A 6205 bearing sits in the aluminium hub of a turning wheel casing, against a shoulder on its far side. Something has to keep its outer ring from coming back out. Heights are from the bearing's near face, which is flush with the hub.

- Bearing: 52 mm outside; inner ring 33.6 mm, standing still, not to be touched.
- Hub: 62 mm across, with four M3 threads at 90° on a 38 mm radius, in separate bosses 6.4 mm across. Hub and bosses are faced to one height; the facing clears 86 mm diameter.
- A fixed gear passes overhead at 4.5 mm; leave at least 1 mm of running gap, screw heads included.
- Push: 1,800 N along the axis, from a side skid and gear thrust together.
- Inside a greased chamber, up to about 60 °C.
- 2,000 pieces a year.

The gear leaves 3.5 mm at most, so this is a flat ring, 3 mm thick, with four countersunk screws whose heads lie flush.

Its bore is 45 mm. That covers the outer 3.5 mm of the bearing's face and clears the standing inner ring by 5.7 mm. Its outside is 86 mm, which leaves 1.6 mm of steel beyond the countersinks and stays within the facing.

Each screw holds 1,800 / 4 = 450 N. Only the screws hold the ring down, so it bends most midway between them. Cut there along a diameter, half the ring takes 900 N from the bearing, on average 2 × 24.25 / π = 15.4 mm from the cut, and is held by two screws 38 × cos 45° = 26.9 mm from it. That puts 900 × 11.5 = 10,350 N mm on two sections, each 20.5 mm wide and 3 mm thick: 10,350 / 61.5 mm³ = 168 MPa. The bore's edge carries more than this mean and comes near the 235 MPa at which S235 yields, but the two sections give way only at 1.5 × 61.5 × 235 = 21,700 N mm, twice the moment. Mild steel S235 will do. It is laser-cut from sheet, then drilled and countersunk in a jig, and zinc-plated.

The model, in CadQuery:

```python
"""Bearing retainer. Clamps the rear 6205's outer ring against its shoulder, and so takes side skids and the teeth's thrust"""

import cadquery as cq

retainer_radii, retainer_t, retainer_screw_r, retainer_screw_angles = (22.5, 43), 3, 38, range(0, 360, 90)
countersunk_m3 = (3.4, 6.72)  # clearance hole and countersink for ISO 10642

bore_r, outside_r = retainer_radii

result = (
    cq.Workplane("XY")
    .circle(outside_r)
    .circle(bore_r)
    .extrude(retainer_t)
    .copyWorkplane(cq.Workplane("XY", origin=(0, 0, retainer_t)))
    .polarArray(retainer_screw_r, 0, 360, len(retainer_screw_angles))
    .cskHole(*countersunk_m3, cskAngle=90)
)
```
